- Spreads landing loads from the main-leg beams into an 18 mm plywood frame. One part serves both the firewall and the wing frame; 12 a year.
- Positions are (sideways from centreline, height above base line), in mm.
- Four beams, 40 mm square, end on the frame at (±47.1, 796.6) and (±274.3, 680.9). They are turned 27°, sloping down outboard. An M12 bolt holds each end.
- The wheels stand behind the beams. In a hard landing an outer beam therefore pushes up with about 40 kN at the firewall, and an inner one pulls down with up to 20 kN.
- Keep clear of 44 mm insert flanges at (±235, 737), and of 34 mm hose holes at (±190, 638) and (−250, 820).
- Stay within 350 mm of the centreline and below height 900.
- Keep clear of the side doors' tabs, which are glued to the same face of each frame. Between heights 695 and 740 they reach in to about 326.5 mm from the centreline.
- Keep clear of the fuel collector tank on the wing frame. It is 160 mm wide, stands on the centreline and reaches up to height 670.
- Dry bay, with some fuel vapour.

Without this part, an M12 bolt would press 40 kN onto 12 × 18 mm of plywood. That is 185 MPa, far more than plywood bears. So the beams themselves must bear on metal, and the metal must be glued over a wide area of the frame.

I laser-cut one 6.35 mm plate of 7075 that spans all four beams. Each beam passes through a 40.7 mm square window, and epoxy fills the play. Bearing stress is 40 kN / (40 × 6.35) = 157 MPa. Joining both legs in one plate also lets the opposed inner and outer loads meet in metal.

The outline slopes past the hose holes, with 20 mm corner radii. Its lower edge passes 22 mm above the collector tank. Its sides stop at 326 mm, only about half a millimetre short of the door tabs, so try plate and tabs together dry before gluing. Below each outer window only about 7.5 mm of metal remains, but the landing load pushes the other way. Two 46 mm holes clear the insert flanges. The plate is symmetrical, so it fits either frame.

The model, in CadQuery:

```python
"""Gear plate."""

import math
import cadquery as cq

PLATE = 6.35
LEG_ROOT = (105, 734)
LEG_SLOPE = 27
LEG_T = 19.05
CLAMP_AT = (-80, 175)
BEAM = 40
BEAM_WINDOW = 40.7  # takes the bar as drawn; the plate's epoxy fills the play
GEAR_PLATE = [(110, 692), (262, 630), (312, 664), (326, 700), (326, 770), (90, 850)]  # its right half; the beams of both legs are tenoned through it
CRANK_Z = 1205
MOUNT_FEET = (((396, -31.3), 0), ((235, -468), -90))  # bolt, and the turn of the foot


def sin(angle):
    return math.sin(math.radians(angle))


def cos(angle):
    return math.cos(math.radians(angle))


SIDES = {1: "right", -1: "left"}


def beam_ends():
    h = (LEG_T + BEAM) / 2
    return [
        (
            LEG_ROOT[0] + s * cos(LEG_SLOPE) + h * sin(LEG_SLOPE),
            LEG_ROOT[1] - s * sin(LEG_SLOPE) + h * cos(LEG_SLOPE),
        )
        for s in CLAMP_AT
    ]


corners, (x, z) = [*GEAR_PLATE, *((-x, z) for x, z in GEAR_PLATE[::-1])], MOUNT_FEET[1][0]

plate = (
    cq.Workplane("XY")
    .workplane(offset=-PLATE / 2)
    .polyline(corners)
    .close()
    .extrude(PLATE)
    .edges("|Z")
    .fillet(20)
    .faces(">Z")
    .workplane(origin=(0, 0, 0))
    .pushPoints([(side * x, CRANK_Z + z) for side in SIDES])
    .hole(46)
)

for px, pz in beam_ends():
    for side in SIDES:
        tenon = (
            cq.Workplane("XY")
            .box(BEAM_WINDOW, BEAM_WINDOW, 2 * PLATE)
            .rotate((0, 0, 0), (0, 0, 1), -side * LEG_SLOPE)
            .translate((side * px, pz, 0))
        )
        plate = plate.cut(tenon)

result = plate
```
